This elbow takes air between a 4 mm tube and a brass stem standing on an air cylinder, and swivels on the stem by hand. Heights are from the cylinder's face. The stem has a 7 mm flange up to 1.6 mm with a 6.5 mm neck above it to 2.2 mm, and a hexagon from 11.1 mm up. Two O-rings of 1 mm cord lie in grooves 5.6 mm across at 2.5 mm and 6.1 mm across at 9 mm. Between them a cup seal needs a 7.2 mm bore up to 6.8 mm; tube air must enter above it, between 7.2 and 9.0 mm. The elbow goes on over the stud, and its foot passes the flange last. The tube side takes a 4 x 1 mm O-ring and a barbed steel push-in sleeve, 6.36 mm across. Pressure is 1.0 MPa. Quantity: 20,000 a year.

Two crossing bores, a snap and a barbed insert in a small piece point to moulded acetal, which is springy and slides well on the stem. The mould parts in the plane of both axes, and one slide cores each bore.

The barrel is 9.6 mm across and 9.3 mm long, with 0.1 mm of play at each end. Its bore widens upward, 7.2 then 7.7 mm, so each O-ring is squeezed by a fifth, no seal rubs across the air way at assembly, and the core pulls straight out. The 1.6 mm air way opens just above the step.

A 6.7 mm bead at the foot snaps over the 7 mm flange at 4.5 % strain. In use it holds π/4 x (7.7² − 7.2²) x 1.0 = 6 N.

The tube socket is 6.3 mm in an 8.4 mm branch, a 1.05 mm wall. The sleeve stretches it by 1 %. Gussets 1.4 mm thick stiffen the branch where it leaves the barrel.

The model, in CadQuery:

```python
"""Elbow. The stem's axis is z, away from the cylinder, and the branch runs along +x.
z = 0 is the barrel's middle, 6.35 mm above the cylinder's face; STEM_FLANGE_TOP and BORE_STEP are heights from that face."""

import cadquery as cq

AIRWAY_D = 1.6
EDGE = 0.3
STEM_FLANGE_TOP = 1.6
BARREL_D, BARREL_L, BARREL_PLAY = 9.6, 9.3, 0.1  # the elbow's barrel swivels between the stem's flange and its hexagon
BARREL_MID = STEM_FLANGE_TOP + BARREL_PLAY + BARREL_L / 2
LOWER_BORE, UPPER_BORE, BORE_STEP, BORE_STEP_L = 7.2, 7.7, 6.9, 0.4  # stepped, so that no seal touches the air way on its way in
BARREL_MOUTH, BARREL_MOUTH_L = UPPER_BORE + 0.7, 0.55  # wider than the fitted O-ring
BEAD_D = 6.7
BEAD_LAND = 0.15
BEAD_L = 0.5
TUBE_D = 4
BRANCH_ROOT_D, BRANCH_D, BRANCH_STEP, BRANCH_L = 7.4, 8.4, 8, 13
RIB_W, RIB_L, BRANCH_BLEND = 1.4, 6.4, 0.5
WAY_OFFSET = BORE_STEP + BORE_STEP_L + AIRWAY_D / 2 - BARREL_MID  # the air way opens above the cup seal's backing land
CHAMBER_D, CHAMBER_AT, TUBE_STOP, TUBE_SEAT_D = 3.4, 4.6, 6, TUBE_D + 0.3
TUBE_RING_D, TUBE_RING_AT, TUBE_RING_W = 5.6, 7, 1.4  # for an O-ring 4 x 1; a 30 degree cone leads into its gland
GUIDE_D = 6.3
GUIDE_AT = 9


def about_z(points):
    """The solid revolved about z, from (diameter, z) corners."""
    return cq.Workplane("XZ").polyline([(d / 2, z) for d, z in points]).close().revolve(360, (0, 0, 0), (0, 1, 0))


def along_x(points):
    """The solid revolved about x, from (diameter, x) corners."""
    return cq.Workplane("XY").polyline([(x, d / 2) for d, x in points]).close().revolve(360, (0, 0, 0), (1, 0, 0))


SOCKET = [(0, CHAMBER_AT), (CHAMBER_D, CHAMBER_AT), (CHAMBER_D, TUBE_STOP), (TUBE_SEAT_D, TUBE_STOP), (TUBE_SEAT_D, TUBE_RING_AT), (TUBE_RING_D, TUBE_RING_AT),
          (TUBE_RING_D, TUBE_RING_AT + TUBE_RING_W), (GUIDE_D, GUIDE_AT), (GUIDE_D, BRANCH_L - EDGE), (GUIDE_D + 2 * EDGE, BRANCH_L), (0, BRANCH_L)]
BARREL = [(0, -BARREL_L / 2), (BEAD_D, -BARREL_L / 2), (BEAD_D, BEAD_LAND - BARREL_L / 2), (LOWER_BORE, BEAD_L - BARREL_L / 2), (LOWER_BORE, BORE_STEP - BARREL_MID),
          (UPPER_BORE, BORE_STEP + BORE_STEP_L - BARREL_MID), (UPPER_BORE, BARREL_L / 2 - BARREL_MOUTH_L), (BARREL_MOUTH, BARREL_L / 2), (0, BARREL_L / 2)]
cored = True

branch = along_x([(0, 0), (BRANCH_ROOT_D, 0), (BRANCH_ROOT_D, BRANCH_STEP), (BRANCH_D, GUIDE_AT), (BRANCH_D, BRANCH_L), (0, BRANCH_L)])
elbow = cq.Workplane("XY").cylinder(BARREL_L, BARREL_D / 2).union(branch)
elbow = elbow.edges("%BSPLINE").fillet(BRANCH_BLEND)

# a gusset on each side of the branch
gussets = (
    cq.Workplane("XY")
    .polyline([(0, -BRANCH_D / 2), (RIB_L - 1, -BRANCH_D / 2), (RIB_L, 0.5 - BRANCH_ROOT_D / 2),
               (RIB_L, BRANCH_ROOT_D / 2 - 0.5), (RIB_L - 1, BRANCH_D / 2), (0, BRANCH_D / 2)])
    .close()
    .extrude(RIB_W / 2, both=True)
)
elbow = elbow.union(gussets)

if cored:
    airway = cq.Workplane("YZ", origin=(0, 0, WAY_OFFSET)).circle(AIRWAY_D / 2).extrude(TUBE_RING_AT)
    elbow = elbow.cut(about_z(BARREL)).cut(along_x(SOCKET)).cut(airway)

result = elbow
```
